Design the middle section of a servo housing, which must also cool the motor: 0.9 W for long periods. Origin at the middle of the servo's underside, x toward the motor, z up, mm.

It fills z 3 to 12.5 between a bottom cap and a gear deck, both 23 x 12 with 1.1 corners. Each sends four lugs 0.8 deep into your corners. Four 1.2 screws at (±10.2, ±4.7) clamp the stack.

The motor is 8 across at x 5.65 and runs the full height; its two wires leave on the -x side. A potentiometer, 8 across at x -5.7, is glued into the deck with its underside at z 12. Back it up without being clamped against it; its tags hang down at x -3.5, y 0 and ±1.8.

A rubber grommet, 4.9 wide, needs an opening in the -x wall from z 3 to 4.4. We need 50,000 a year.

Heat decides the material: aluminium spreads it over the whole waist of the servo, where a plastic would hold it in. Nearly everything here runs straight through in z, so a 6063 extrusion sawn to 9.5 suits it, with little left to mill.

Walls are 1 mm. Three saddles, 2.4 wide, reach toward the motor from both sides and the end, and stop 0.25 from the can for a film of thermal paste. The fourth side stays open for the motor's wires.

Two ribs, 1.2 wide, reach in from the side walls under the potentiometer and leave 6.4 open between them. A milled step lowers them to z 11.85, which is 0.15 below it, so they catch it if the glue lets go but the screws never squeeze it.

The corners are filled to 1.25 round the screws, with 1.4 holes. The grommet's opening is milled through the end wall.

CAD program (build123d, mm):

```python
"""Centre case."""

from build123d import *

BODY_L, BODY_W, BODY_R = 23, 12, 1.1
CAP_TOP = 3
CASE_TOP = 12.5
ROOM = 0.15  # between faces that must stay clear at the mouldings' scatter
SCREW_INSET = 1.3
SCREW_X, SCREW_Y = BODY_L / 2 - SCREW_INSET, BODY_W / 2 - SCREW_INSET
SCREW_CLEAR = 1.4
CORNERS = [(i, j) for i in (-1, 1) for j in (-1, 1)]
SCREWS = [(i * SCREW_X, j * SCREW_Y) for i, j in CORNERS]
CENTRES, MOTOR_CENTRES = 5.75, 5.6
OUTPUT_X = -5.7
PIN_X = OUTPUT_X + CENTRES
MOTOR_X = PIN_X + MOTOR_CENTRES
DECK_FLOOR = 15.5
BUSH_L = 1.5
POT_Z = DECK_FLOOR - BUSH_L
CASE_WALL, PORT_R, CASE_FILLET, SADDLE_W, SADDLE_GAP = 1, 1.25, 0.4, 2.4, 0.25
POT_RIB_W, POT_RIB_Y, POT_STEP_W, POT_STEP_L = 1.2, 3.2, 3, 8.5
MOTOR_D = 8
POT_H = 2
POT_LEDGE = POT_Z - POT_H - ROOM  # the centre case seats on the deck, never on the potentiometer
BOARD_Z = 2.05
BOARD_T = 0.6
BOARD_TOP = BOARD_Z + BOARD_T
CORE_D = 1.1
GROMMET_WALL = 0.8
GROMMET_SQUEEZE = 0.3  # case and cap pinch its neck onto the lead
NOTCH_W, NOTCH_H = 3 * CORE_D + 2 * GROMMET_WALL, CORE_D + 2 * GROMMET_WALL - GROMMET_SQUEEZE
LEAD_Z = BOARD_TOP + CORE_D / 2


def level(z):
    return Plane.XY.offset(z)


def corner_posts(radius):
    """The four corners of the body, each filled out to a radius round its screw."""
    reach = 2 * SCREW_INSET
    with BuildSketch(mode=Mode.PRIVATE) as posts:
        with Locations(*[(i * (SCREW_X + reach), j * (SCREW_Y + reach)) for i, j in CORNERS]):
            RectangleRounded(2 * (reach + radius), 2 * (reach + radius), radius)
    return posts.sketch


def room(inset, post, blend=0):
    """The plan inside walls of one thickness and the corner posts."""
    with BuildSketch(mode=Mode.PRIVATE) as plan:
        Rectangle(BODY_L - 2 * inset, BODY_W - 2 * inset)
        add(corner_posts(post), mode=Mode.SUBTRACT)
        if blend:
            offset(amount=-blend)
            offset(amount=blend)
    return plan.sketch


def case_void():
    """The hollow of the extruded centre case; three saddles take the motor's heat through a film of thermal paste; two ribs back the potentiometer."""
    with BuildSketch(mode=Mode.PRIVATE) as saddles:
        with Locations((MOTOR_X, 0)):
            Rectangle(SADDLE_W, BODY_W)
            Rectangle(BODY_W, SADDLE_W, align=(Align.MIN, Align.CENTER))
            Circle(MOTOR_D / 2 + SADDLE_GAP, mode=Mode.SUBTRACT)
        with Locations((OUTPUT_X, 0)):
            Rectangle(POT_RIB_W, BODY_W)
            Rectangle(POT_RIB_W, 2 * POT_RIB_Y, mode=Mode.SUBTRACT)
    with BuildSketch(mode=Mode.PRIVATE) as void:
        add(room(CASE_WALL, PORT_R, CASE_FILLET))
        add(saddles.sketch, mode=Mode.SUBTRACT)
    return void.sketch


with BuildPart() as case:
    with BuildSketch(level(CAP_TOP)):
        RectangleRounded(BODY_L, BODY_W, BODY_R)
        add(case_void(), mode=Mode.SUBTRACT)
    extrude(amount=CASE_TOP - CAP_TOP)
    with Locations(level(CASE_TOP)), Locations(*SCREWS):
        Hole(SCREW_CLEAR / 2)
    with Locations((-BODY_L / 2, 0, LEAD_Z)):
        Box(3 * CASE_WALL, NOTCH_W, NOTCH_H, mode=Mode.SUBTRACT)
    # A step in the ribs is the ledge under the potentiometer
    with BuildSketch(level(CASE_TOP)):
        with Locations((OUTPUT_X, 0)):
            SlotOverall(POT_STEP_L, POT_STEP_W, rotation=90)
    extrude(amount=POT_LEDGE - CASE_TOP, mode=Mode.SUBTRACT)

result = case.part
```
